While a robot swings a bag of up to 50 kg through the air, a small air cylinder presses on the bag from above. The part wanted spreads that force.

- Cylinder: its moving plate, 44 × 108 mm, faces down and has M6 threads at ±14 and ±32 mm from the axis.
- Force: 440 N down, spread over a soft bag. Stroke 150 mm.
- Underneath, an 8 mm rubber facing of 214 × 210 mm is glued on. It has openings for screw heads, and six of 28 mm for the key named below.
- Service: six M12 screws above, on a 160 mm circle at 60°, 90°, 120°, 240°, 270° and 300° from the 44 mm direction, are reached with a long key from below, through this part.
- Room: 370 mm between the side guides, in the 108 mm direction.
- No edge may cut the bag. Cement dust; 200 a year.

The pad moves with every bag, so it should be light, and a folded sheet is enough. 5052-H32 folds without cracking. The sheet is 3.04 mm thick and makes a tray of 230 × 210 mm, which backs the whole facing but for the last 1 mm along two edges, where the rounding named below begins.

The cylinder's plate supports only the middle 44 mm. Beyond it, 93 mm of pad stands out on each side and carries 178 N of the 440. That gives about 8 N·m at the plate's edge. If only the 108 mm of sheet along that edge bear it, this is 50 MPa, far below the yield of about 190.

The two edges that stand out are folded up by 22 mm. This turns a rounded bend to the bag instead of a cut edge. The other two lie 8 mm above it, on the rubber, except at the corners. There the folds' cut ends stand bare 8 mm past the rubber, and a soft bag that bulges round the pad can meet them. Left sharp, they would miss the need that no edge may cut the bag, so the outline's four corners and its cut edges on both faces are rounded to 1 mm, before folding. The holes are only deburred: with such a rounding the 6.6 mm holes would be 8.6 mm wide at the surface, and the 10 mm screw heads would have hardly any seat.

Four 6.6 mm holes take the cylinder's M6 screws, whose heads sit in the rubber's openings. Six 28 mm holes let the key through to the flange screws, so the hand comes off with the pad in place. All holes are cut with the outline, before folding.

CAD program (CadQuery, mm):

```python
"""Top pad."""

import math
import cadquery as cq


def polar(radius, angle, about=(0, 0)):
    return (about[0] + radius * math.cos(math.radians(angle)), about[1] + radius * math.sin(math.radians(angle)))


def bolt_circle(d, count, start=0, about=(0, 0)):
    return [polar(d / 2, start + 360 * k / count, about) for k in range(count)]


def corners(x, y):
    return [(x, y), (-x, y), (-x, -y), (x, -y)]


CLEAR = {3: 3.4, 4: 4.5, 5: 5.5, 6: 6.6, 8: 9, 10: 11, 12: 13.5, 16: 17.5, 20: 22}
TOOL_SCREWS = bolt_circle(160, 12)[1:]  # ISO 9409-1-160-11-M12
HAND_SCREWS, KEY_WAY = TOOL_SCREWS[1:4] + TOOL_SCREWS[7:10], 28  # the six that a key reaches from below, through the top pad
PRESSER_SCREWS = corners(14, 32)
PAD, PAD_T = (230, 210), 3.04
HEIGHT, BEND = 22, 4


def holes(spots, d, z0, z1):
    """Round holes at spots, from z0 to z1."""
    return cq.Workplane("XY", origin=(0, 0, z0)).pushPoints(spots).circle(d / 2).extrude(z1 - z0)


inside = (
    cq.Workplane("XY", origin=(0, 0, PAD_T))
    .box(PAD[0] - 2 * PAD_T, PAD[1], HEIGHT, centered=(True, True, False))
    .edges("|Y and <Z")
    .fillet(BEND)
)
pad = (
    cq.Workplane("XY")
    .box(PAD[0], PAD[1], HEIGHT, centered=(True, True, False))
    .edges("|Y and <Z")
    .fillet(BEND + PAD_T)
    .cut(inside)
)
pad = pad.edges("<Y or >Y or >Z").fillet(1)  # the outline's cut edges, which the bag can meet; the holes are only deburred
pad = pad.cut(holes(PRESSER_SCREWS, CLEAR[6], 0, PAD_T))
pad = pad.cut(holes(HAND_SCREWS, KEY_WAY, 0, PAD_T))

result = pad
```
